A robot's harness goes up through a steel tube in its base and twists there by ±170°, thousands of times a day. It must never rub on steel or bend over an edge.

Datum: the underside of the tube's flange, z up. The tube's bore is 46 mm up to z=135, then narrows to 44 mm. The tube ends at z=140, and a clip at z=157 holds the harness on the axis. The flange is 78 mm across. It has two M4 threads on a 68 mm circle, at 0° and 180°, and four M5 screw heads, 8.5 mm across and 5 mm high, on a 65 mm circle at 45°.

The bundle is up to 30 mm thick, its wires greased and loose in a sleeve. It comes in from below, from a flat loop beside the axis, and so leans on the mouth. You have 40 mm of height under the flange. Your piece must come out again downward. 300 a year.

The brief wants a thin smooth pipe, a trumpet at its foot and two ears to hold it. I make that as one piece in PA12, which slides well against the sleeve. It is printed from nylon powder, standing up, and tumbled smooth. 300 a year needs no mould.

The pipe is drawn 45.4 mm outside and 43 mm inside. That leaves a wall of 1.2 mm, backed by the steel, and at least 13 mm of room for the bundle to twist. It ends at z=134, 1 mm below the tube's narrow end. That is 44 mm wide, so the inner 0.5 mm of the pipe's edge stands free, and is rounded at 1 mm. The clip above keeps the bundle off the bare steel there.

The outside is set by the printing. Powder printing holds about ±0.3 mm, so 45.4 mm can come out as 45.7 mm, which still goes into the 46 mm bore. A pipe drawn at 45.8 mm could come out as 46.1 mm, 0.1 mm too thick to go in.

Below the flange the bore widens in a curve of 35 mm radius to a mouth at z=−22, so the leaning bundle turns over a curve and not an edge. The lip is 60 mm across. Above it the neck is 51 mm thick and clears the M5 heads by 2.7 mm.

The ears are 4 mm thick and 14 mm wide.

The model, in CadQuery:

```python
"""Tube liner. The harness enters by its trumpet and turns in it, clear of the steel; two ears hold it under the tube's flange."""

import cadquery as cq

DECK_LOW = 182
TUBE_BORE = 46
TUBE_FLANGE_D = 78
TUBE_FLANGE_T = 5
TUBE_TOP = 317
TUBE_NOSE = 5
LINER_BORE, LINER_MOUTH, LINER_FLARE, LINER_BEND, LINER_EAR_T, LINER_PCD = 43, 22, 8.5, 35, 4, 68
CLEAR = {3: 3.4, 4: 4.5, 5: 5.5, 6: 6.6, 8: 9, 10: 11, 12: 13}
LINER_PLAY = 0.3  # a side: printed PA12 holds about 0.3 mm either way on the diameter

TUBE_LENGTH = TUBE_TOP - DECK_LOW

r, lip, wall, top = LINER_BORE / 2, LINER_BORE / 2 + LINER_FLARE, TUBE_BORE / 2 - LINER_PLAY, TUBE_FLANGE_T + TUBE_LENGTH - TUBE_NOSE - 1

ears = (
    cq.Workplane("XY", origin=(0, 0, -LINER_EAR_T))
    .rect(TUBE_FLANGE_D, 14)
    .extrude(LINER_EAR_T)
    .edges("|Z")
    .fillet(5)
    .faces(">Z")
    .workplane(origin=(0, 0, 0))
    .pushPoints([(LINER_PCD / 2, 0), (-LINER_PCD / 2, 0)])
    .hole(CLEAR[4])
    .faces(">Z")
    .workplane(origin=(0, 0, 0))
    .hole(TUBE_BORE)
)

points = [
    (r, top),
    (r, 12 - LINER_MOUTH),
    (lip - 1.5, -LINER_MOUTH),
    (lip, -LINER_MOUTH),
    (lip, 3 - LINER_MOUTH),
    (r + 4, -LINER_EAR_T - 4),
    (r + 4, 0),
    (wall, 0),
    (wall, top),
]
profile = cq.Sketch().polygon(points + points[:1])
for corner, radius in [(points[0], 1), (points[1], LINER_BEND), (points[2], 2), (points[4], 2)]:
    profile = profile.reset().vertices(cq.selectors.NearestToPointSelector((*corner, 0))).fillet(radius)
profile = profile.reset()

tube = cq.Workplane("XZ").placeSketch(profile).revolve(360, (0, 0, 0), (0, 1, 0))

result = tube.union(ears)
```
